- Filters the water through the sloping floor of a pool cleaner's debris basket. Must keep back grains over 0.15 mm.
- Water flows out of the basket through it; clogged, it bears 6 kPa that way.
- The basket is polypropylene. Inside, its floor is flat, 207 mm long, 220 wide in front and 196 at the rear.
- It has two rows of four windows, the largest about 48 × 92. The frame round them is about 6.5 wide at the sides, 10.5 at the front end and 7 at the rear.
- The panel must be tight all round and survive hosing down.
- Chlorine and salt, three seasons.
- 30,000 a year.

Cloth with 0.1 mm openings keeps back the 0.15 mm grains with some margin. It is filter fabric 0.3 mm thick, woven from polypropylene monofilament, which can be heat-welded to the polypropylene frame and stands chlorine and salt. Nylon would suffer from the chlorine, and neither nylon nor polyester fuses with polypropylene.

It goes on the inside of the floor. There the flow presses it on the bars, so the weld does not have to hold the 6 kPa by peeling, and no cloth spans more than one window.

The outline is a plain trapezoid, 204 mm long, 215 mm wide in front and 190 mm at the rear. That covers the frame by about 4 mm at the sides and 6 to 9 mm at the ends, enough for a continuous weld. It stays 1.5 mm or more short of the floor's edges, so that it lies flat in spite of scatter in cutting and placing.

A steel-rule die cuts it in one stroke.

The model, in CadQuery:

```python
"""Floor mesh."""

import math
import cadquery as cq

BASKET_Y = 72.9
BASKET_REAR = -151
BASKET_WIDE = 115.5
BASKET_NARROW = 100
BASKET_WALL = 2.4
BASKET = [(BASKET_Y, 56.8), (60, 59.5), (30, 103.5), (BASKET_REAR, 205), (BASKET_REAR - 1, 249), (BASKET_Y, 228)]  # y and z
MESH_T = 0.3


def both(half):
    """An outline that is symmetric about u = 0, from its right half."""
    return [*half, *((-u, v) for u, v in reversed(half))]


def shifted(points, by):
    """A closed outline of corners (u, v), grown all round."""
    way = math.copysign(1, sum(a[0] * b[1] - b[0] * a[1] for a, b in zip(points, [*points[1:], points[0]])))
    out = []
    for a, p, b in zip([points[-1], *points], points, [*points[1:], points[0]]):
        u = cq.Vector(p[0] - a[0], p[1] - a[1]).normalized()
        v = cq.Vector(b[0] - p[0], b[1] - p[1]).normalized()
        step = way * by / (1 + u.dot(v))
        out.append((p[0] + (u.y + v.y) * step, p[1] - (u.x + v.x) * step))
    return out


def basket_x(y):
    return BASKET_WIDE - (BASKET_WIDE - BASKET_NARROW) * (BASKET_Y - y) / (BASKET_Y - BASKET_REAR)


def mesh_panel(k):
    """The outline of the panel inside the basket's toe (1), floor (2) or top (4)."""
    a, b = shifted(BASKET, -BASKET_WALL)[k:k + 2]
    return both([(basket_x(a[0]) - 5, 1.5), (basket_x(b[0]) - 5, math.dist(a, b) - 1.5)])


outline = mesh_panel(2)

result = cq.Workplane("XY").polyline(outline).close().extrude(MESH_T)
```
